Right half of a prosthetic shin: joins knee to foot, keeps battery and electronics dry. Datum: knee axis, middle plane; (x forward, z up), depths sideways.

- Left half: meets at depth 0; M4 at (−11, −57), (31.5, −67); 1.5 mm sealing cord.
- Knee housing: R31, keel within R39.4 to depth 11; stop faces at 33° and, folded, 240°.
- Fork tongue: depth 17–24, x −9 to 26, down to z −72; M4 at (20.5, −35), (2.5, −66.5), (17, −66.5). The fork's ring laps over its top to depth 26.5.
- Rubber bumpers, 5 × 9 × 2: straight stop, 38 from the axis, depth 16.5; folded stop, (−14, −33), depth 5.5.
- Pawl pin: 5 mm, (34, −31). Lock button: 6 mm, (13, −52), pressed by a flap of the side cover.
- Battery: 37 square × 68, centre (10.5, −120). Board: 33 × 66, depth 23.5.
- Load cell: 26 wide, top z −165; 6 mm pins (−5, −171), (26, −171); M5 (2.5, −172), (15.5, −172).
- Rear panel: 32 × 63, x −18.7. Side cover: 2 mm thick. Front pad: 2.2 mm rubber, glued on.

Outside: depth 40 at most. Loads: straight stop 126 Nm every step, folded 300; lock 190; landings 4 kN. Sea water. 1,000 yearly.

The straight stop decides the metal. At about 42 mm from the axis, 126 Nm is 3 kN a step on the horn in front of the knee, so that corner stays solid and the frame is 7075-T6. Its margin in fatigue is small and must be proved by a cyclic test.

Opening the shin at its middle plane lets cutters reach every room. The upper one, for keel and pawl, is left wet and drains through a 4 mm hole. The lower one steps out to 26 mm deep round battery and board. A groove 2 mm wide and 1.15 mm deep surrounds it and squeezes the cord by 0.35 mm. Three 8 mm holes bring the leads in.

The fork's pocket has only 0.04 mm of play, so its walls take the moment and the screws just hold the tongue.

Outside, a 2.2 mm recess takes the side cover, and a hollow under it leaves 2 mm of wall to save weight. The half is milled from both sides, cross-drilled and anodised.

The model, in FreeCAD:

```python
"""Right frame."""

import math
import FreeCAD as App
import Part
from FreeCAD import Vector

RIGHT = -1
FLEXION = 120
PITCH = {2: 0.4, 2.5: 0.45, 3: 0.5, 4: 0.7, 5: 0.8, 6: 1.0, 8: 1.25, 20: 1.5}
CLEAR = {2: 2.2, 2.5: 2.9, 3: 3.4, 4: 4.5, 5: 5.5, 6: 6.6}
SINK = {3: 6.72, 4: 8.96, 5: 11.2, 6: 13.44}  # ISO 10642 heads
CELL_BOTTOM = -193
LEAD_IN = 0.4
HOUSING_R = 31
NOSE_ANGLE = 33
ROOT_R = 4.2
KEEL_Y = 11
STOP_ANGLE = 120
TONGUE_IN, TONGUE_OUT, TONGUE_PLAY = 17, 24, 0.04  # the walls of the frame's pocket carry the tongue, whose back is a dovetail; the screws only hold it in
TONGUE_END = -72
TONGUE_BLEND_R = 20
TONGUE = [(0, -20, 0), (-9, -50, 4.2), (-3, -53, 4), (-3, TONGUE_END, 4.5), (22, TONGUE_END, 4.5), (26, -60, 10), (26, -8, 0)]
BRIDGE_OUT, BRIDGE_REACH, BRIDGE_ANGLE, BRIDGE_PLAY = 26.5, 35, -68, 0.2
FORK_SCREWS = [(20.5, -35), (2.5, -66.5), (17, -66.5)]
BUSH_D = 5
LOCK_W = 8
PAWL_PIVOT = (34, -31)
PAWL_PIN_D = 5
PAWL_PIN_L = 24
BUTTON_AT = (13, -52)
PAWL_SPRING_D = 5
PAWL_SPRING_X = (26, 40)
NEST_H = 7.2
SHIN = [(30, -21, -17, 25, 14, 28, 33.5, 37, 31), (15, -21, -17, 25, 17, 33, 39.5, 43, 33),
        (0, -21, -17, 25, 18, 34, 43, 47.5, 33.5), (-15, -21, -17, 25, 17, 32, 43, 48.5, 34),
        (-30, -21, -17, 25, 8, 28.5, 42, 47.5, 34), (-45, -21, -17, 25, -6, 25.5, 40.5, 46, 34),
        (-60, -22.5, -19, 25, -14, 24, 39.5, 45, 34), (-75, -25.5, -22, 25, -18.5, 23.5, 38.5, 44, 34),
        (-90, -26.5, -23, 25, -19.5, 24, 37.5, 43, 34), (-105, -25.5, -22.5, 24.5, -19, 25, 37, 42.5, 33.5),
        (-120, -23.5, -20.5, 24, -17.5, 26, 37, 42, 33), (-135, -20, -17.5, 23, -14.5, 26.5, 37, 41.5, 32),
        (-150, -16.5, -14, 22, -11.5, 27, 36.5, 41, 31), (-165, -14.5, -12.5, 21, -10, 27, 36, 40.5, 30),
        (-180, -13.5, -11.5, 20, -9, 26, 34.5, 39, 29), (-195, -12.5, -10.5, 19, -8, 24, 32, 36.5, 28)]
FRONT_SHOULDER_Y = 17
FLANK_CROWN = 1.5
RECESS = 2.2
SEAM = 0.15
FRAME_BOTTOM, HUB_ROOM_R, NECK_Y = -180, 32, 23
BAND_EDGE = [(-30, -143), (45, -179.5)]
FLANK_EDGE = [(27, -17.5), (20.9, -26.4), (10.7, -40.3), (0.5, -51.6), (-5.9, -60.4), (-9.3, -73), (-9.8, -92), (-8.6, -114.7), (-6.8, -137)]
FLANK_FOOT = [(-6.2, -142, 7), (32.5, -162.5, 6), (32.5, FRAME_BOTTOM - 5, 0), (60, FRAME_BOTTOM - 5, 0), (60, 40, 0), (10, 40, 0), (10, -5, 0)]
FLANK_PEGS = [(26, -27, 27.9), (18, -100, 27.9), (-2, -112, 28), (20, -151.5, 25.2)]  # x, z, y of the hole's floor
BUMPER = (5, 9, 2)
STOP_GAP, STOP_OVER = 0.5, 1.5  # a bumper gives so much, or so many degrees of flexion; then the crown bears on the frame
PAWL_ROOM = [(10, -10, 0), (38, -10, 3.2), (40.5, -31, 6), (37, -46, 3.2), (37, -58, 3.2), (10, -58, 0)], LOCK_W / 2 + 0.15
KEEL_ROOM_R, KEEL_ROOM_Y = 40, KEEL_Y + 0.5
LOCK_ROOM = [(-11, -20, 0), (-11, -50, 4.2), (10, -50, 0), (10, -20, 0)], TONGUE_IN  # ahead of the forks the frame stays solid, as the root of the horn that stops extension
DRY_TOP, DRY_FLOOR, DRY_REAR, DRY_FRONT = -79, -160.5, -9.5, 34.5
DRY_ROOMS = [([(DRY_REAR, DRY_TOP, 4.2), (DRY_REAR, DRY_FLOOR, 4.2), (DRY_FRONT, DRY_FLOOR, 4.2), (DRY_FRONT, DRY_TOP, 4.2)], 13),
             ([(DRY_REAR, DRY_TOP, 4.2), (DRY_REAR, DRY_FLOOR, 4.2), (31, DRY_FLOOR, 4.2), (31, DRY_TOP, 4.2)], 19.5),
             ([(DRY_REAR, DRY_TOP, 4.3), (DRY_REAR, -147, 4.3), (25, -147, 4.3), (25, DRY_TOP, 4.3)], 26),
             ([(DRY_REAR, DRY_TOP, 4.3), (DRY_REAR, -150, 4.3), (3, DRY_FLOOR, 4.3), (29, DRY_FLOOR, 4.3), (29, DRY_TOP, 4.3)], 21.5)]
UNDERCUT_D, UNDERCUT_X, UNDERCUT_Y, UNDERCUT_Z = 25, -16, (14.5, DRY_ROOMS[2][1]), (-92, -124)  # lightens the dry room's rear corners
SUMP_DRAIN_AT, SUMP_DRAIN_D = (10, -72), 4  # the lock room drains to both sides, behind the flanks' slits
FLANK_HOLLOW, FLANK_HOLLOW_Y = [(3.5, -98, 3.2), (12.5, -98, 3.2), (12.5, -106, 0), (32, -106, 3.2), (32, -145, 3.2), (4, -145, 3.2),
                                (-3.5, -140, 3.2), (-5, -117.5, 3.2), (3.5, -117.5, 0)], 28
CORD_OFFSET = 2.2
CORD_GROOVE = (2, 1.15)
BAY_CORDS = [[(-18.8, -61), (-7, -61), (-7, -76.5)], [(-18.8, -122), (-12.3, -122)]]  # from the panel's gasket to the frame seal
FORK_SEAT_Y, FLAP_TOP = 27.5, [(8, -33), (22.5, -47)]
FLAP_ROOMS = [([(22.5, -60), (-15, -60)], TONGUE_OUT - 0.2), ([(22.5, -72), (9, -76), (-15, -76)], FORK_SEAT_Y),
              ([(22.5, -72), (9, -76), (7, -95), (-15, -95)], 29.5)]  # lower edge and floor; deepest under the flap's tip
CROSS_SCREWS, CROSS_THREAD = [(-11, -57), (31.5, -67)], 13.5
CABLE_HOLE_D, HUB_HOLE, PANEL_HOLE, GAUGE_HOLE = 8, (2, -12), (-6.3, -83.2), (9, -9)
MAIN_Y = 23.5
BOARD_ROOM_R = 4.5
MAIN_SCREWS, MAIN_BOSS_D, MAIN_THREAD = [(-5.25, -142.5), (20.75, -142.5), (20.75, -83.5)], 7.4, 2.6
LOAD_CELL_TOP = -165.2
LOAD_CELL_HEAD = (-10.5, 31.5)
LOAD_CELL_Y = 13
LOAD_CELL_BASE = 8.5
LOAD_CELL_PLAY = 0.2
WEB_RELIEF = 0.5
WINDOW_H = 7.5
WINDOW_Z = CELL_BOTTOM + LOAD_CELL_BASE + WINDOW_H / 2
LOAD_CELL_PINS = [(-5, -171.2), (26, -171.2)]
LOAD_CELL_PIN_D = 6
LOAD_CELL_PIN_END = 20.3
LOAD_CELL_SCREWS = [(2.5, -172), (15.5, -172)]
PANEL_SEAT_X = -18.7
PANEL_W = 32
PANEL_ARC = [(-24.5, -60), (-29, -91), (-25.6, -123)]
PANEL_Z = (PANEL_ARC[0][1] + PANEL_ARC[2][1]) / 2
PANEL_L = PANEL_ARC[0][1] - PANEL_ARC[2][1]
BAY_X, BAY_Y, BAY_Z = -14, 10.5, (-70, -114)
PANEL_SCREWS = [(y, PANEL_Z + z) for y in (-11.5, 11.5) for z in (-27, 27)]


def polar(r, angle):
    return r * math.cos(math.radians(angle)), r * math.sin(math.radians(angle))


def line(a, b):
    return Part.LineSegment(a, b).toShape()


def arc(a, middle, b):
    return Part.Arc(a, middle, b).toShape()


def bent_line(points, closed=False):
    """The edges of a line through (x, y) or (x, y, corner radius)."""
    p = [Vector(q[0], q[1], 0) for q in points]
    corners = []
    for i, q in enumerate(points):
        r = q[2] if len(q) > 2 else 0
        if r:
            a = (p[i - 1] - p[i]).normalize()
            b = (p[(i + 1) % len(p)] - p[i]).normalize()
            half = a.getAngle(b) / 2
            reach = r / math.tan(half)
            middle = p[i] + (a + b).normalize() * (r / math.sin(half) - r)
            corners.append((p[i] + a * reach, middle, p[i] + b * reach))
        else:
            corners.append((p[i], None, p[i]))
    edges = []
    for i, (start, middle, end) in enumerate(corners):
        if middle is not None:
            edges.append(arc(start, middle, end))
        if closed or i < len(corners) - 1:
            following = corners[(i + 1) % len(corners)][0]
            if (following - end).Length > 1e-6:
                edges.append(line(end, following))
    return edges


def rounded(points):
    """A polygon of (x, y) or (x, y, corner radius)."""
    return Part.Face(Part.Wire(bent_line(points, closed=True)))


def disc(d, at=(0, 0)):
    return Part.Face(Part.Wire(Part.Circle(Vector(at[0], at[1], 0), Vector(0, 0, 1), d / 2).toShape()))


def oblong(w, h, r=0, at=(0, 0), angle=0):
    c, s = polar(1, angle)
    corners = [(-w / 2, -h / 2), (w / 2, -h / 2), (w / 2, h / 2), (-w / 2, h / 2)]
    return rounded([(at[0] + x * c - y * s, at[1] + x * s + y * c, r) for x, y in corners])


def stroke(points, width, radius=2.5):
    """A line of that width, with round ends."""
    r = width / 2
    p = [Vector(x, y, 0) for x, y in points]
    along = [(b - a).normalize() for a, b in zip(p, p[1:])]
    p[0] = p[0] - along[0] * r
    p[-1] = p[-1] + along[-1] * r
    left, right = [], []
    for i, q in enumerate(p):
        before, after = along[max(i - 1, 0)], along[min(i, len(along) - 1)]
        a, b = Vector(-before.y, before.x, 0), Vector(-after.y, after.x, 0)
        out = (a + b) * (r / (1 + a.dot(b)))
        if 0 < i < len(p) - 1:
            turn = math.copysign(r, before.cross(after).z)
            r_left, r_right = radius - turn, radius + turn
        else:
            r_left = r_right = r
        left.append((q.x + out.x, q.y + out.y, r_left))
        right.append((q.x - out.x, q.y - out.y, r_right))
    return rounded(left + right[::-1])


def across(face, y0, y1):
    """Extrudes a side view from y0 to y1."""
    upright = face.rotated(Vector(0, 0, 0), Vector(1, 0, 0), 90)
    return upright.translated(Vector(0, y0, 0)).extrude(Vector(0, y1 - y0, 0))


def hole(at, along, d, depth, sink=0):
    at, along = Vector(*at), Vector(*along)
    tools = [Part.makeCylinder(d / 2, depth, at, along)]
    if sink:
        tools.append(Part.makeCone(sink / 2, d / 2, (sink - d) / 2, at, along))
    return tools


def core_size(d):
    return round(d - PITCH[d], 2 if d < 4 else 1)


def drilled_depth(d, depth):
    return round(depth + 2 * PITCH[d], 1)


def tapped(at, along, d, depth):
    """A blind thread, with its core hole two pitches deeper."""
    return hole(at, along, d, depth) + hole(at, along, core_size(d), drilled_depth(d, depth))


def fork_root(foot, tip, r, hand):
    """The fillet between the housing and the tongue's edge from foot to tip: its ends on the housing and on the edge, and its middle."""
    foot, tip = Vector(foot[0], foot[1], 0), Vector(tip[0], tip[1], 0)
    d = (tip - foot).normalize()
    out = Vector(-d.y, d.x, 0) * hand
    q = foot + out * r
    t = -q.dot(d) + math.sqrt(q.dot(d) ** 2 - q.dot(q) + (HOUSING_R + r) ** 2)
    centre = q + d * t
    on_housing = centre * (HOUSING_R / (HOUSING_R + r))
    on_edge = centre - out * r
    middle = centre + (on_housing + on_edge - centre * 2).normalize() * r
    return on_housing, middle, on_edge


def fork_outline(play=0):
    rear, rear_middle, rear_edge = fork_root(TONGUE[0], TONGUE[1], ROOT_R, -1)
    front, front_middle, front_edge = fork_root(TONGUE[-1], TONGUE[-2], TONGUE_BLEND_R, 1)
    edges = bent_line([(rear_edge.x, rear_edge.y), *TONGUE[1:-1], (front_edge.x, front_edge.y)])
    edges += [arc(front_edge, front_middle, front), arc(front, Vector(0, HOUSING_R, 0), rear), arc(rear, rear_middle, rear_edge)]
    face = Part.Face(Part.Wire(edges))
    return face.makeOffset2D(play) if play else face


def bridge_outline(play=0):
    """Where the ring laps over the tongue."""
    lap = fork_outline().common(oblong(100, 100, 0, polar(BRIDGE_REACH - 50, BRIDGE_ANGLE), BRIDGE_ANGLE)).Faces[0]
    return lap.makeOffset2D(-ROOT_R).makeOffset2D(ROOT_R + play)


def bezier(a, m, b):
    """A parabola from a through m to b."""
    curve = Part.BezierCurve()
    curve.setPoles([a, m * 2 - (a + b) * 0.5, b])
    return curve.toShape()


def skin(side, inset=0):
    """Half of the shin's outer body, or the surface that lies so far under its flank and front; it reaches a little past the middle."""
    wires = []
    for z, ridge, xs, ys, xb, xf, xc, xn, w in SHIN:
        past, yf, yc = -1 - inset / 2, w - FLANK_CROWN, FRONT_SHOULDER_Y
        bulge = Vector(yf - yc, xc - xf, 0).normalize() * 1.2
        points = [(ridge, past), (ridge + 0.35 * (xs - ridge), ys / 2), (xs, ys), (xb, yf), ((xb + xf) / 2, w), (xf, yf),
                  ((xf + xc) / 2 + bulge.x, (yf + yc) / 2 + bulge.y), (xc, yc), (xn - 0.33 * (xn - xc), yc / 2), (xn + 0.05, past)]
        inward = [(1, 0), (1, 0), (1, -0.3), (0.3, -1), (0, -1), (-0.5, -0.95), (-0.74, -0.67), (-0.95, -0.45), (-0.97, -0.25), (-1, 0)]
        p = [Vector(x + inset * a, side * (y + inset * b), z) for (x, y), (a, b) in zip(points, inward)]
        rear, side_face, bevel, front = (bezier(*q) for q in (p[0:3], p[3:6], p[5:8], p[7:10]))
        wires.append(Part.Wire([rear, line(p[2], p[3]), side_face, bevel, front, line(p[9], p[0])]))
    return Part.makeLoft(wires, True, False, False, 8)


def flank_edge(gap=0):
    curve = Part.BSplineCurve()
    curve.interpolate([Vector(x + gap, z, 0) for x, z in FLANK_EDGE])
    return curve


def flank_outline():
    """The side view of the recess that the side cover and the front pad lie in."""
    foot = [(x, z, min(r, 5)) for x, z, r in FLANK_FOOT]
    return Part.Face(Part.Wire([flank_edge().toShape()] + bent_line([FLANK_EDGE[-1], *foot, FLANK_EDGE[0]])))


def over_horn(drop):
    """All that lies above the crown's stop face, and so far under it."""
    a = Vector(*polar(drop, NOSE_ANGLE - 90), 0)
    b = a + Vector(*polar(80, NOSE_ANGLE), 0)
    return rounded([(a.x, a.y), (b.x, b.y), (-40, b.y), (-40, -20), (0, -20)])


def over_stop(over=STOP_OVER):
    """All that lies above the frame's face of the flexion stop."""
    return rounded([(0, 0), polar(60, 180), polar(60, STOP_ANGLE + FLEXION + over)])


def frame_form(side):
    """The shin's body, recessed for the flank panel and the front pad."""
    recess = across(flank_outline(), -side * 0.5, side * 40).cut(skin(side, RECESS))
    half = across(oblong(200, 400, 0, (0, FRAME_BOTTOM + 200)), 0, side * 40)
    return skin(side).common(half).cut(recess)


def flank_fillet(edge, a, b, r):
    """The fillet between the flank's edge and the line from a to b: the edge's parameter there, and the arc's end, middle and end."""
    a, b = Vector(a[0], a[1], 0), Vector(b[0], b[1], 0)
    d = (b - a).normalize()
    inward = Vector(d.y, -d.x, 0)

    def centre(t):
        tangent = edge.tangentAt(t)
        return edge.valueAt(t) + Vector(-tangent.y, tangent.x, 0) * r

    def room(t):
        return (centre(t) - a).dot(inward) - r

    low, high = edge.FirstParameter, edge.LastParameter
    starts_inside = room(low) > 0
    for _ in range(60):
        t = (low + high) / 2
        if (room(t) > 0) == starts_inside:
            low = t
        else:
            high = t
    t = (low + high) / 2
    c, on_edge = centre(t), edge.valueAt(t)
    on_line = c - inward * r
    middle = c + (on_edge + on_line - c * 2).normalize() * r
    return t, on_edge, middle, on_line


def flap_room(lower_edge, r=2.2):
    curve = flank_edge(0.1)
    edge = curve.toShape()
    corners = [*FLAP_TOP, *lower_edge]
    t0, edge0, middle0, line0 = flank_fillet(edge, corners[0], corners[1], r)
    t1, edge1, middle1, line1 = flank_fillet(edge, corners[-2], corners[-1], r)
    edges = [arc(edge0, middle0, line0)]
    edges += bent_line([(line0.x, line0.y), *[(x, z, r) for x, z in corners[1:-1]], (line1.x, line1.y)])
    edges += [arc(line1, middle1, edge1), curve.toShape(t0, t1)]
    return Part.Face(Part.Wire(edges))


def board_room():
    """The dry room's deepest part, around the bosses of the main board's screws."""
    rear, front = MAIN_SCREWS[0][0] + MAIN_BOSS_D / 2, MAIN_SCREWS[1][0] - MAIN_BOSS_D / 2
    low, high = MAIN_SCREWS[0][1] + MAIN_BOSS_D / 2, MAIN_SCREWS[2][1] - MAIN_BOSS_D / 2
    end_x, end_z = DRY_ROOMS[2][0][2][:2]
    r = BOARD_ROOM_R
    return rounded([(DRY_REAR, DRY_TOP, r), (front, DRY_TOP, r), (front, high, 3), (end_x, high, r), (end_x, low, r),
                    (front, low, 3), (front, end_z, r), (rear, end_z, r), (rear, low, 3), (DRY_REAR, low, r)])


def neck_outline():
    return rounded([*BAND_EDGE, (BAND_EDGE[1][0], -200), (BAND_EDGE[0][0], -200)])


side = RIGHT

far, outward, inward = side * 40, (0, side, 0), (0, -side, 0)
keel_room = across(disc(2 * KEEL_ROOM_R), 0, side * KEEL_ROOM_Y).common(across(oblong(60, 100, 0, (25, 0)), 0, side * KEEL_ROOM_Y))

cuts = [
    across(disc(2 * HUB_ROOM_R), 0, far),
    across(over_horn(STOP_GAP), 0, far),
    across(over_horn(BUMPER[2]), side * KEEL_ROOM_Y, far),
    across(neck_outline(), side * NECK_Y, far),
    across(over_stop(), side * KEEL_ROOM_Y, far),
    across(oblong(40, 20, 0, (-20, 10 - HOUSING_R - BUMPER[2])), 0, side * KEEL_ROOM_Y),  # the ledge for the flexion bumper
    keel_room,
]
for outline, depth in (PAWL_ROOM, LOCK_ROOM, *DRY_ROOMS[:2], DRY_ROOMS[3], (DRY_ROOMS[2][0], MAIN_Y)):
    cuts.append(across(rounded(outline), 0, side * depth))
cuts.append(across(board_room(), 0, side * DRY_ROOMS[2][1]))
cuts.append(across(stroke([(UNDERCUT_X + UNDERCUT_D / 2, z) for z in UNDERCUT_Z], UNDERCUT_D), *(side * y for y in UNDERCUT_Y)))
cuts.append(across(fork_outline(TONGUE_PLAY), 0, side * TONGUE_OUT))
cuts.append(across(bridge_outline(TONGUE_PLAY), 0, side * (BRIDGE_OUT + BRIDGE_PLAY)))
cuts.append(across(oblong(10, NEST_H, 1.05, (PAWL_SPRING_X[1] - 5, BUTTON_AT[1])), 0, side * (PAWL_SPRING_D / 2 + 0.2)))
for roof, depth in ((LOAD_CELL_TOP + LOAD_CELL_PLAY, LOAD_CELL_Y), (WINDOW_Z + WINDOW_H / 2, LOAD_CELL_Y + WEB_RELIEF)):
    cuts.append(across(oblong(LOAD_CELL_HEAD[1] - LOAD_CELL_HEAD[0] + 2 * LOAD_CELL_PLAY, 40, 3.1, (sum(LOAD_CELL_HEAD) / 2, roof - 20)), 0, side * depth))
cuts.append(across(oblong(20, PANEL_L + 4, 2.1, (PANEL_SEAT_X - 10, PANEL_Z)), 0, side * (PANEL_W / 2 + SEAM)))
cuts.append(across(oblong(20, BAY_Z[0] - BAY_Z[1], 3.1, (BAY_X - 10, sum(BAY_Z) / 2)), 0, side * BAY_Y))
for lower_edge, floor in FLAP_ROOMS:
    cuts.append(across(flap_room(lower_edge), side * floor, far))
cuts.append(across(rounded(FLANK_HOLLOW), side * FLANK_HOLLOW_Y, far))  # lightens the frame under the flank, between the pegs
cuts.append(across(disc(SUMP_DRAIN_D, SUMP_DRAIN_AT), 0, far))
cuts.append(across(disc(SINK[4] + 1, FORK_SCREWS[0]), side * FORK_SEAT_Y, far))
for x, z, floor in FLANK_PEGS:
    cuts += hole((x, side * floor, z), outward, BUSH_D, 10)
for x, z in FORK_SCREWS:
    cuts += hole((x, side * FORK_SEAT_Y, z), inward, CLEAR[4], 5, sink=SINK[4])
for x, z in LOAD_CELL_SCREWS:
    cuts += hole((x, side * NECK_Y, z), inward, CLEAR[5], NECK_Y, sink=SINK[5])
for x, z in LOAD_CELL_PINS:
    cuts += hole((x, side * LOAD_CELL_Y, z), outward, LOAD_CELL_PIN_D, LOAD_CELL_PIN_END - LOAD_CELL_Y, sink=LOAD_CELL_PIN_D + 2 * LEAD_IN)
for y, z in PANEL_SCREWS:
    if y * side > 0:
        cuts += tapped((PANEL_SEAT_X, y, z), (1, 0, 0), 2.5, 6)
cuts += hole((PAWL_PIVOT[0], 0, PAWL_PIVOT[1]), outward, PAWL_PIN_D, PAWL_PIN_L / 2 + 0.5)
cord_outer, cord_inner = (across(rounded(DRY_ROOMS[0][0]).makeOffset2D(CORD_OFFSET + d), 0, side * CORD_GROOVE[1])
                          for d in (CORD_GROOVE[0] / 2, -CORD_GROOVE[0] / 2))
cuts.append(cord_outer.cut(cord_inner))
for points in BAY_CORDS:
    cuts.append(across(stroke(points, CORD_GROOVE[0]), 0, side * CORD_GROOVE[1]))
for x, z in CROSS_SCREWS:
    cuts += tapped((x, 0, z), outward, 4, CROSS_THREAD)
for x, z in MAIN_SCREWS:
    cuts += tapped((x, -MAIN_Y, z), outward, 2, MAIN_THREAD)
cuts += hole((*HUB_HOLE, -70), (0, 0, -1), CABLE_HOLE_D, 12)
cuts += hole((*GAUGE_HOLE, LOAD_CELL_TOP), (0, 0, 1), CABLE_HOLE_D, 7)
cuts += hole((BAY_X, *PANEL_HOLE), (1, 0, 0), CABLE_HOLE_D, 9)

part = frame_form(side)
for tool in cuts:
    part = part.cut(tool)

result = part.removeSplitter()
Part.show(result)
```
